- Function: turns three earthing blades together through 90°, to earth the transformer side of the fuses in a 10 kV cubicle.
- All positions along the shaft are from the cubicle's middle.
- Bearings: 25 mm bores from 492 to 515 mm on both sides. End play 0.3 mm at each.
- Copper blades, 6 mm thick with 30.15 mm bores, at -216, 24 and 264 mm.
- Steel drive crank, 8 mm thick with the same bore, at 430 mm. Blades and crank must never slip.
- An earth lead's lug for an M10 bolt sits at -450 mm, facing the rear. It carries fault current of up to 12.5 kA.
- Torque: at worst the whole hand effort on the earthing lever, 250 N x 0.44 m = 110 N m, enters at the crank.
- Indoors, dry, worked by hand.
- Quantity: 120 a year.

The torque enters near one end and leaves at three blades, so the shaft keeps its full 30 mm between the bearings. There 110 N m gives 16 x 110,000 / (π x 30³) = 21 N/mm² of shear. One plain diameter also lets blades and crank slide on from the end to their places. The blades are then brazed and the crank is welded, which S355 allows.

Both ends are turned down to 24.8 mm, for 0.2 mm of play in the bearings. The shoulders are 983.4 mm apart and leave 0.3 mm at each side, so the shaft locates itself without collars or rings.

A lug cannot seat on a round bar. At -450 mm a flat 30 mm long is milled 5 mm deep, with an M10 thread through its middle. It lies beyond the last blade, where no driving torque passes, so flat and hole do not weaken the drive.

The model, in OpenSCAD:

```openscad
// Upper earth shaft.

$fn = 96;

CUBICLE_W = 1000;
CUBICLE_T = 2;
DRIVE_T = 6;
SIDE_X = CUBICLE_W / 2 - CUBICLE_T;
FRAME_X = -450;
SHAFT_D = 30;
JOURNAL_D = 25;
BUSH_L = 17;
SHAFT_PLAY = 0.2;
END_PLAY = 0.3;
// on the earthing shaft, for its lead
LUG_FLAT = 10;
LUG_FLAT_L = 30;
LUG_HOLE_D = 10;
DISC_X = SIDE_X + BUSH_L + 0.5;
SHAFT_SHOULDER = SIDE_X - DRIVE_T - END_PLAY;
CHAMFER = 1;
eps = 0.1;

module shaft() {
    r = SHAFT_D / 2;
    journal_r = (JOURNAL_D - SHAFT_PLAY) / 2;
    rotate_extrude()
        polygon([
            [0, -DISC_X],
            [journal_r - CHAMFER, -DISC_X],
            [journal_r, -DISC_X + CHAMFER],
            [journal_r, -SHAFT_SHOULDER],
            [r, -SHAFT_SHOULDER],
            [r, SHAFT_SHOULDER],
            [journal_r, SHAFT_SHOULDER],
            [journal_r, DISC_X],
            [0, DISC_X]
        ]);
}

module lug_flat() {
    translate([-SHAFT_D / 2 - eps, LUG_FLAT, -LUG_FLAT_L / 2])
        cube([SHAFT_D + 2 * eps, SHAFT_D / 2 - LUG_FLAT + eps, LUG_FLAT_L]);
}

module lug_hole() {
    rotate([90, 0, 0])
        cylinder(d = LUG_HOLE_D, h = SHAFT_D + 2 * eps, center = true);
}

difference() {
    shaft();
    translate([0, 0, FRAME_X]) {
        lug_flat();
        lug_hole();
    }
}
```
